When a carriage is taken off its rail, the loaded row of balls on each side lies open. Keep the balls in, without touching them or the rail in normal running. Measure x from the carriage's middle, y from its centreline, heights from the balls' centre plane.

- Balls: 3 mm, centres at y 16.9; the carriage's side is at y 16.5.
- Rail: a relief behind the track, 1.6 high, reaching y 19.4.
- End caps: outer faces at x ±28.8. Each has a bed 0.7 deep and 0.8 wide that runs from y 18.9 in to 15.2, then down 3.1, turning down at a 1.2 radius along its middle. The cap's edge that the part bends round on its way in lies at y 18.55 and is rounded to 0.9. A wiper plate closes the bed later.
- During assembly, new balls are pushed in past the part, which must spring back.
- 3,000 a year; greased, dry surroundings.

The balls' centres lie 0.4 mm outside the body, so the track alone can't hold them. Something must run along the row in the space between ball and rail, which is only 1 mm deep: the balls end at y 18.4, the relief at 19.4.

A 0.6 mm wire at y 18.9 fits in the middle, with 0.2 mm to the balls and 0.2 mm to the rail.

Spring steel lets it bow out while a ball is fed in, and return. It also lets the ends spring over the caps. Each end bends inward to y 15.2 and then hooks 2.8 mm down into its bed, so the wire can't slide out sideways. Bends have a 1.2 mm radius, twice the wire's thickness, which spring wire takes without cracking. All of it is cut and bent from one length, with no joint.

The part in CadQuery (millimetres):

```python
"""Retaining wire. Keeps a row of balls in the carriage while it is out of the rail. Its ends spring over the caps and hook down into their beds."""

import cadquery as cq

MOULD_PLAY = 0.1  # the bed in a moulded cap is this much deeper than the wire is thick
WIRE_D, WIRE_Y, WIRE_BEND_R, WIRE_END_Y, WIRE_HOOK_L = 0.6, 18.9, 1.2, 15.2, 2.8
BODY_L = 46
CAP_T = 5.8
CAP_X = BODY_L / 2 + CAP_T  # outer face of a cap
WIRE_X = CAP_X - (WIRE_D + MOULD_PLAY) / 2

end = [(WIRE_END_Y, -WIRE_HOOK_L), (WIRE_END_Y, 0), (WIRE_Y, 0)]
path = cq.Wire.makePolygon(
    [cq.Vector(-WIRE_X, y, z) for y, z in end] + [cq.Vector(WIRE_X, y, z) for y, z in end[::-1]]
).fillet(WIRE_BEND_R)
wire = cq.Workplane("XY", origin=(-WIRE_X, *end[0])).circle(WIRE_D / 2).sweep(path)

result = wire
```
